A small pinion shaft in a robot's wrist runs in a 6800 ball bearing (10 × 19 × 5 mm) and a needle cup (12 × 16 × 10), and the distance to its ring gear must be adjustable by a tenth or two to set the tooth play, then locked by an M4 set screw from the side. The aluminium head offers a bore of 22 mm that steps down to 19 mm; from that step, the ball bearing sits 10 to 5 mm behind, the needle cup 2.5 to 12.5 in front, the pinion's teeth begin 13.5 in front, and a mitre gear's rim, 28 mm across, turns 12.7 behind. The set screw presses 3.7 behind the step. The 19 mm bore is 11 long, and the mitre gear's room cuts the 22 mm bore open from 8 behind the step rearward, on the sides toward and away from the ring gear. On the side away from it, 8 to 11 behind the step, the rim of a bearing carrier reaches in and ends 11 mm from the bore's axis. The teeth load the shaft with up to 920 N, the mitre gear pushes it forward with about 145 N, and 2,000 wrists a year need one.

Both bearings go into one bush whose bores lie 0.2 mm off the centre of its outside. Turning the bush moves the shaft by up to 0.2 mm toward or away from the ring gear, and at 20° flanks that changes the play by 2 × 0.2 × tan 20° = 0.15 mm. Two slots in the rear face take a spanner, which comes through the 22 mm bore from behind. The mitre gear's rim would cover them, so the play is set and locked before that gear goes on.

The outside follows the head's bore, 22 and 19 mm less 0.02, ground so that it turns without shake. Its step rests on the head's, and the ball bearing rests on a shoulder inside, so the forward thrust passes to the casting and not to the set screw.

The bores are cut off centre in one set-up, which keeps the bearings in line. The bush is 25 mm long, from 12 behind the step to 13 in front. At the thinnest place 1.3 mm of wall is left; in C45, backed by the head under the middle of both bearings, that serves. Only the ends stand free: the front 2 mm of the neck, and up to 4 mm at the rear on the two sides where the bore is cut open.

With the rim of the bearing carrier at 11 mm from the bore's axis, the bush's flank clears it by only 0.01 mm. Ordinary tolerances use that up, and the rim would then press on the thin wall round the ball bearing. Turning the bush down by 0.2 mm there would leave only 1.1 mm of that wall, so the bush keeps its size, and the carrier's designer is asked to end the rim 0.2 mm sooner, 11.2 mm from the bore's axis. That makes the gap 0.21 mm. The rim also centres the head, and still reaches 1.8 mm into it.

The part in FreeCAD (millimetres):

```python
"""Eccentric bush. Carries the pinion shaft; its step takes the mitre gear's thrust, and turning it sets the play to the ring gear. Z points forward, and the step lies at z = 28"""

import FreeCAD as App
import Part
from FreeCAD import Vector

SLIP = 0.04
CROSS_BEARINGS = (18, 30.5)  # ball bearing and needle cup
BUSH_REAR = 16
BUSH_STEP = 28
BUSH_FRONT = 41
BUSH_D = 22
BUSH_NECK = 19
ECCENTRIC = 0.2


def seat(d, mouth, end, lead):
    """A bore about the eccentric axis from its mouth up to its end, with a lead that widens downwards at the mouth."""
    r = d / 2
    bore = Part.makeCylinder(r, end - mouth - lead, Vector(0, ECCENTRIC, mouth + lead))
    flare = Part.makeCone(r + 2 * lead, r, 2 * lead, Vector(0, ECCENTRIC, mouth - lead))
    return bore.fuse(flare)


PRESS = 0.03
TIGHT = 0.01

# stepped body with a chamfer at each end
body = Part.makeCylinder((BUSH_D - SLIP / 2) / 2, BUSH_STEP - BUSH_REAR, Vector(0, 0, BUSH_REAR))
neck = Part.makeCylinder((BUSH_NECK - SLIP / 2) / 2, BUSH_FRONT - BUSH_STEP, Vector(0, 0, BUSH_STEP))
body = body.fuse(neck).removeSplitter()
ends = [e for e in body.Edges if min(abs(e.CenterOfMass.z - z) for z in (BUSH_REAR, BUSH_FRONT)) < 0.001]
body = body.makeChamfer(0.3, ends)

# ball bearing
shoulder = CROSS_BEARINGS[0] + 5
body = body.cut(seat(19 - TIGHT, BUSH_REAR, shoulder, 0.3))

# needle cup
body = body.cut(seat(16 - PRESS, shoulder, BUSH_FRONT + 0.5, 0.3))

# spanner slots
body = body.cut(Part.makeBox(30, 4, 2, Vector(-15, -2, BUSH_REAR - 0.5)))

result = body.removeSplitter()
Part.show(result)
```
